Each side guard of the van holds two ultrasonic parking sensors between its two horizontal steel bars. Please design what holds a sensor there.

The bars are 30 mm deep and 62 mm apart, and their outer faces are the datum. A steel web closes the gap behind, its front 24 mm in from the datum, and has a 14 mm hole behind each sensor for its cable. The sensor snaps into a 24 mm hole in a wall exactly 3 mm thick. It reaches 19 mm behind the wall's front, and its 32 mm collar stands 2 mm proud. The collar must not stick out past the bars, where a kerb post or a passing bicycle would catch it.

It lives in spray, grit and salt. Loads are only knocks and the push that snaps the sensor in. 1,200 a year.

The sensor settles the thickness: its snaps want a 3 mm wall. So this is a flat plate of 3 mm S235, cut by laser with its 24 mm hole in the same run, and needing no bend.

Its height is the 62 mm between the bars, so it can be welded along both long edges. It is 100 mm wide, which leaves 38 mm of plate on either side of the hole and puts the weld's ends 47 mm from its edge. Whatever the width, the weld's middle passes 19 mm above and below the hole, so it is laid in short runs that cool in between.

The depth follows from both neighbours. With the plate's face 4 mm behind the bars, the collar ends 2 mm below their faces, and the sensor's back stays 1 mm clear of the web. The plate is painted with the guard, and the sensor goes in afterwards.

The model, in build123d:

```python
"""Sonar plate. x runs along the bars and z points outward; z = 0 is the plate's front face, 4 mm behind the bars' outer faces."""

from build123d import *

X, Y, Z = Vector(1, 0, 0), Vector(0, 1, 0), Vector(0, 0, 1)
CUT = Mode.SUBTRACT


def outline(points, plane=Plane.XY, r=0):
    """A closed sketch through (u, v) or (u, v, corner radius)."""
    with BuildSketch(plane) as sketch:
        Polygon(*[p[:2] for p in points], align=None)
        radii = {p[:2]: p[2] if len(p) > 2 else r for p in points}
        for radius in sorted(set(radii.values()) - {0}):
            fillet([sketch.vertices().sort_by_distance(p)[0] for p in radii if radii[p] == radius], radius)
    return sketch.sketch


def corners(u0, u1, v0, v1):
    return [(u0, v0), (u1, v0), (u1, v1), (u0, v1)]


def across(axis, at=0):
    """The plane across an axis. Its (u, v) are (y, z) across X, (x, z) across Y and (x, y) across Z."""
    return Plane.YZ.offset(at) if axis == X else Plane.XZ.offset(-at) if axis == Y else Plane.XY.offset(at)


def prism(axis, start, end, points, r=0, mode=Mode.ADD):
    extrude(outline(points, across(axis, start), r), end - start, dir=axis, mode=mode)


def block(x0, x1, y0, y1, z0, z1, r=0, mode=Mode.ADD):
    prism(Z, z0, z1, corners(x0, x1, y0, y1), r, mode)


def at(point, way):
    """The place whose z axis points along way."""
    return Plane(Vector(point), z_dir=Vector(way)).location


def pegs(d, points, way, length, mode=Mode.ADD):
    with Locations(*[at(p, way) for p in points]):
        Cylinder(d / 2, length, align=(Align.CENTER, Align.CENTER, Align.MIN), mode=mode)


def holes(d, points, way, depth):
    pegs(d, points, way, depth, CUT)


SONAR_D = 24
GUARD_Z = (398, 540)
GUARD_BAR = (30, 40)
GUARD_GAP = GUARD_Z[1] - GUARD_Z[0] - 2 * GUARD_BAR[1]

with BuildPart() as part:
    block(-50, 50, -GUARD_GAP / 2, GUARD_GAP / 2, -3, 0)
    holes(SONAR_D, [(0, 0, 0)], -Z, 3)

result = part.part
```
